The sensing cell of a Pirani gauge is closed by a cap that carries three electrical posts through to the air side. Heights count from the rim of the cell's tube.

The tube is 8 mm outside and 6.6 mm inside, with a recess in its rim 7.35 mm wide and 0.5 mm deep. The cap is welded there.

Each 1 mm post is insulated by a glass bead, 2 mm in diameter and 4 mm long, fused in before the welding. The posts stand on a 1.9 mm radius at 90, 210 and 330°. Glass seals best when metal squeezes it evenly from all sides, and it must not feel the weld's heat.

A housing with an 8.1 mm bore surrounds the cap. To keep the posts in line with their sockets, it has a flat key 3.45 mm from the axis on the 270° side, from 4.4 mm upwards. The cap may reach 6.9 mm. A thermistor is bonded on top.

Pressure: high vacuum to 6 bar absolute. Number: 5,000 a year.

304 steel shrinks more than glass on cooling, so it grips the beads, and it welds to the tube. The cap is turned from 8 mm bar, drilled, and milled on one side.

The disc is 4 mm thick, the full length of the beads. Three 2.05 mm holes leave at least 1.07 mm of steel to the rim and 1.2 mm between them, so every bead is enclosed.

Distance keeps the weld's heat away. Below the disc hangs a skirt with a 0.7 mm wall, which puts the weld 2.5 mm from the glass. Its last 0.5 mm is turned down to 7.3 mm and drops into the tube's recess, so the cap centres itself.

A flat 3.4 mm from the axis, over the top 2.5 mm, meets the housing's key with 0.05 mm to spare. The rest of the top is plain and takes the thermistor.

The model, in FreeCAD:

```python
"""Pirani cap. Here z = 0 is the underside of the disc, 2.5 mm above the rim of the cell's tube."""

import math
import FreeCAD as App
import Part
from FreeCAD import Vector

HEADER_T = 2
SPIGOT = 2
BEAD_D, BEAD_L, FUSE_GAP = 2, HEADER_T + SPIGOT, 0.05
PIRANI_D = 8
PIRANI_BORE = 6.6
SKIRT, LAP, LAP_D = 3, 0.5, 7.3  # the thin skirt keeps the heat of the weld from the glass
CAP_FLAT_R, CAP_FLAT_H = 3.4, 2.5
POST_R, POST_ANGLES = 1.9, (210, 330, 90)  # filament, common, thermistor


def polar(radius, angle):
    return radius * math.cos(math.radians(angle)), radius * math.sin(math.radians(angle))


CAP_HOLES = [polar(POST_R, a) for a in POST_ANGLES]

cap = Part.makeCylinder(PIRANI_D / 2, BEAD_L + SKIRT - LAP, Vector(0, 0, LAP - SKIRT))
cap = cap.fuse(Part.makeCylinder(LAP_D / 2, SKIRT, Vector(0, 0, -SKIRT)))
cap = cap.cut(Part.makeCylinder(PIRANI_BORE / 2, SKIRT, Vector(0, 0, -SKIRT)))
for x, y in CAP_HOLES:
    cap = cap.cut(Part.makeCylinder((BEAD_D + FUSE_GAP) / 2, SKIRT + BEAD_L, Vector(x, y, -SKIRT)))
# keys the posts to their contacts
cap = cap.cut(Part.makeBox(PIRANI_D, PIRANI_D, CAP_FLAT_H,
                           Vector(-PIRANI_D / 2, -CAP_FLAT_R - PIRANI_D, BEAD_L - CAP_FLAT_H)))

result = cap.removeSplitter()
Part.show(result)
```
